We need the visible front of an air-shower nozzle. The nozzle is a 70 mm ball with a spout, which the user tilts by hand up to 30 degrees any way. This part covers the hole in the wall panel and keeps the ball from coming out into the chamber.

Datum is the ball's centre, z toward the chamber.
- Panel: front face at z 30, 1 mm thick, with a 134 mm hole and three 6 mm holes on a 150 mm circle. The nozzle is held from behind through these.
- Plastic ring round the ball: 85.4 mm outside, front edge rounded by 1 mm. It presses forward at z 12 with 30 N.
- Spout: 44 mm across at its root (z 27), 37 mm at its tip (z 46). It must stay clear at full tilt, with room for fingers.

The chamber is wiped daily with 70% isopropanol, at 5 to 40 °C. We build 500 booths a year with twelve nozzles each: 6000 pieces.

The dish has to close a 134 mm hole, back up the plastic ring 18 mm behind the panel's face, and wipe clean. At 6000 a year a drawing die pays, so it is drawn from 0.8 mm stainless 304, trimmed, pierced and polished.

- **Opening, 67.4 mm.** The 70 mm ball can't pass it. At 30 degrees of tilt the spout's root still clears its edge by about 0.9 mm.
- **Floor and cove.** The inside radius of 20 mm leaves no corner to hold dirt. It can hardly be larger: behind it the floor is flat out to radius 42.5, and the ring's flat face needs 41.7.
- **Sloping wall.** It leaves more than 20 mm beside the tilted spout's tip for fingers.
- **Flange, 165 mm.** It covers the panel's hole and the three small ones. It has no holes itself, because the studs are welded on its back, so no screw head shows. The wall meets it 3 mm inside the edge of the 134 mm hole, so the back of the bend runs out at radius 66.3 and clears that edge by 0.7 mm. The flange lies flat, with 15.5 mm of lap. If they met only 1 mm inside, the bend would run out at radius 68.1, ride on the hole's edge and hold the flange 0.16 mm off the panel.

CAD program (CadQuery, mm):

```python
"""Nozzle dish."""

import math

import cadquery as cq

THIN_T = 0.8
NOZZLE_D = 165
NOZZLE_HOLE = 134
NOZZLE_SUNK = 30
SOCKET_R, DISH_FLOOR_R, DISH_COVE = 33.7, 56, 20
LINER_H = 12
LINER_EDGE = 3.5


def dish_section(inner=SOCKET_R, outer=NOZZLE_D / 2):
    rim_r = NOZZLE_HOLE / 2 - 3  # the back of the bend clears the hole's edge
    slope = math.atan2(NOZZLE_SUNK - LINER_H, rim_r - DISH_FLOOR_R)
    sin, cos, tan_half = math.sin(slope), math.cos(slope), math.tan(slope / 2)

    # centres of the two bends
    cove_x = DISH_FLOOR_R - (DISH_COVE + THIN_T) * tan_half
    cove_z = LINER_H + DISH_COVE + THIN_T
    edge_x = rim_r + LINER_EDGE * tan_half
    edge_z = NOZZLE_SUNK - LINER_EDGE

    def cove_end(r):
        return (cove_x + r * sin, cove_z - r * cos)

    def edge_end(r):
        return (edge_x - r * sin, edge_z + r * cos)

    return (
        cq.Workplane("XZ")
        .moveTo(inner, LINER_H)
        .lineTo(cove_x, LINER_H)
        .tangentArcPoint(cove_end(DISH_COVE + THIN_T), relative=False)
        .lineTo(*edge_end(LINER_EDGE))
        .tangentArcPoint((edge_x, NOZZLE_SUNK), relative=False)
        .lineTo(outer, NOZZLE_SUNK)
        .lineTo(outer, NOZZLE_SUNK + THIN_T)
        .lineTo(edge_x, NOZZLE_SUNK + THIN_T)
        .tangentArcPoint(edge_end(LINER_EDGE + THIN_T), relative=False)
        .lineTo(*cove_end(DISH_COVE))
        .tangentArcPoint((cove_x, LINER_H + THIN_T), relative=False)
        .lineTo(inner, LINER_H + THIN_T)
        .close()
    )


dish = dish_section().revolve(360, (0, 0, 0), (0, 1, 0))

result = dish
```
